Under the wing of an indoor aircraft hangs a long equipment tray. Struts hold it to the spar but let it tip about the spar, 92 mm behind the wing's leading edge. A pylon further aft is to stop that.

All sizes are from the underside of the leading edge, on the centreline. The wing's keel falls 6° toward the rear; its underside is 13.8 mm down at 126.8 mm aft. A tab projects from it by 2.5 mm, 6 mm long and 1.5 mm thick, centred 149 mm aft. The tray's top falls 4.5° and is 60.7 mm down at 126.8 mm aft. The tray is 3 mm thick and has a slot 3.1 mm wide along its middle. A square carbon tube, 3 × 3 mm, fills the slot flush with the tray's top as far as about 141 mm aft; from there to 166.5 mm the slot is free.

In a 3 g pull-up the heavy nose of the tray presses 2.6 N upward through the pylon, roughly 146 mm aft. It must be light. Three needed a year.

The pylon is a short column under 2.6 N, about 46 mm high. Foam sheet cut by laser is light enough, and its thickness follows from buckling. A plate 40 mm wide and 3 mm thick, with a modulus of 20 MPa, holds π² × 20 × 90 / 46² = 8.4 N. At 2 mm it would hold 2.5 N and fail, so I take 3 mm, which also fits the tray's slot.

The 40 mm width runs from 127 to 167 mm aft and centres the plate over the load. The head is cut to the keel's 6° slope and the shoulder to the tray's 4.5°, so both glue faces close.

A tab at the foot, 25.9 mm long and 3 mm deep, fills the free part of the slot. A notch of 6.2 mm in the head takes the keel's tab. Together they place the pylon fore and aft while the glue sets.

The model, in build123d:

```python
"""Pylon. Keeps the tray from swinging about the spar; drawn in side view from the wing's leading edge."""

from math import cos, radians, sin, tan
from build123d import *

STOUT = 3
VENEER = 0.5
GLUE = 0.1
TAB_L, TAB_PLAY = 6, 0.2  # tabs that locate one sheet in another
WING_Y, WING_Z = 176, 183.5  # underside of the leading edge
RIB_SLOPE = 6
TRAY_Y = 173
TRAY_Z = 130
TRAY_SLOPE = 4.5
SPINE_TO = 144
PYLON_FROM, PYLON_TO, PYLON_TAB = 130, 170, (150, 3)  # start and end, along the tray from its front edge; the keel's tab: its middle, along the keel from the leading edge, and its depth, of which the keel's veneer takes 0.5


def rib_foot(aft):
    """Height of the keel, without the veneer on its underside, over the leading edge, so far aft of it."""
    return -aft * tan(radians(RIB_SLOPE))


def slant(angle):
    """Aft and up, pitched so that aft rises by the angle."""
    a = radians(angle)
    return Vector(0, cos(a), sin(a)), Vector(0, -sin(a), cos(a))


TRAY_AFT, TRAY_UP = slant(-TRAY_SLOPE)


def on_tray(station, x=0, up=0):
    """A point measured from the middle of the tray's front lower edge."""
    return Vector(x, TRAY_Y, TRAY_Z) + TRAY_AFT * station + TRAY_UP * up


WING = Vector(0, WING_Y, WING_Z)


def pylon_tab(play=0):
    """The keel's tab, which passes through the keel's veneer into the pylon; in side view from the leading edge."""
    aft, depth = PYLON_TAB
    with BuildSketch() as tab:
        with Locations(Location((0, 0), -RIB_SLOPE) * Pos(aft, 0)):
            Rectangle(TAB_L + play, 2 * depth + play)
    return tab.sketch


foot = [on_tray(station, up=up) - WING for station, up in ((PYLON_FROM, STOUT), (SPINE_TO + GLUE, STOUT), (SPINE_TO + GLUE, 0), (PYLON_TO, 0), (PYLON_TO, STOUT))]
head = [(p.Y, rib_foot(p.Y) - VENEER / cos(radians(RIB_SLOPE))) for p in (foot[-1], foot[0])]
with BuildPart() as pylon:
    with BuildSketch():
        Polygon(*[(p.Y, p.Z) for p in foot], *head, align=None)
        add(pylon_tab(TAB_PLAY), mode=Mode.SUBTRACT)
    extrude(amount=STOUT / 2, both=True)

result = pylon.part
```
